Every pipette is weighed and adjusted once before it ships. The adjustment is this part, the upper stop of the plunger, which sits inside the top of the volume screw.

Depths are from the screw's top face. The screw has an M5 × 0.5 thread, 7 mm deep, then a 4.5 mm bore. The stop face belongs at 5 mm, with some adjustment either way. The button comes down to 1.9 mm above the screw.

The 3 mm plunger rod slides through and must be steadied here. Its hexagon, 3.5 mm across flats, comes up against the stop face with 4.4 to 6.4 N at every draw. The piston's area is 1.368 mm², and we want to set the dose within 0.05 µL.

With the button off, a tube key reaches down over the rod, through a 6.4 mm hole above the screw. 20,000 a year.

What's wanted is a stop that moves finely and can be reached with the rod in place: a threaded bush, turned in brass, which runs well against a steel rod and screw.

One turn moves it 0.5 mm, or 0.5 × 1.368 = 0.68 µL. A step of 0.05 µL is then 26° of the key, easy to judge by hand.

The thread alone would not keep that setting, as the hexagon knocks and rubs on the bush in use, and a creep of 26° shifts the dose by 0.05 µL. So before assembly the thread gets a thread lock that never sets, kept out of the bore: it holds the bush still, and the key can turn it again.

The bush is 5 mm long, so its top lies level with the screw when the stop face is at its normal depth. The thread below leaves 2 mm to screw it further in. A 0.3 mm bevel at the lower end helps it start.

The 3.1 mm bore guides the rod with 0.05 mm of clearance all round. It also leaves the hexagon a landing of 10.6 − 7.5 = 3.1 mm², so the stop carries at most 6.4 / 3.1 = 2.1 MPa.

A slot 1 mm wide and 0.8 mm deep crosses the top on both sides of the rod, for the tube key's two tongues.

CAD program (build123d, mm):

```python
"""Calibration bush. Z points up from the stop face, its lower end, which normally lies 5 mm below the screw's top face."""

from build123d import *

BUSH_D = 5
BUSH_H = 5
BUSH_SLOT = 1


def turned(*profile, mode=Mode.ADD, start=0, arc=360):
    """Revolves an outline of (radius, z) about Z."""
    with BuildSketch(Plane.XZ.rotated((0, 0, start))) as outline:
        Polygon(*profile, align=None)
    return revolve(outline.sketch, Axis.Z, arc, mode=mode)


r = BUSH_D / 2
with BuildPart() as bush:  # the upper stop; a thread lock that never sets goes on its thread, not in its bore
    turned((1.55, 0), (r - 0.3, 0), (r, 0.3), (r, BUSH_H), (1.55, BUSH_H))
    with Locations((0, 0, BUSH_H)):
        Box(2 * BUSH_D, BUSH_SLOT, 1.6, mode=Mode.SUBTRACT)

result = bush.part
```
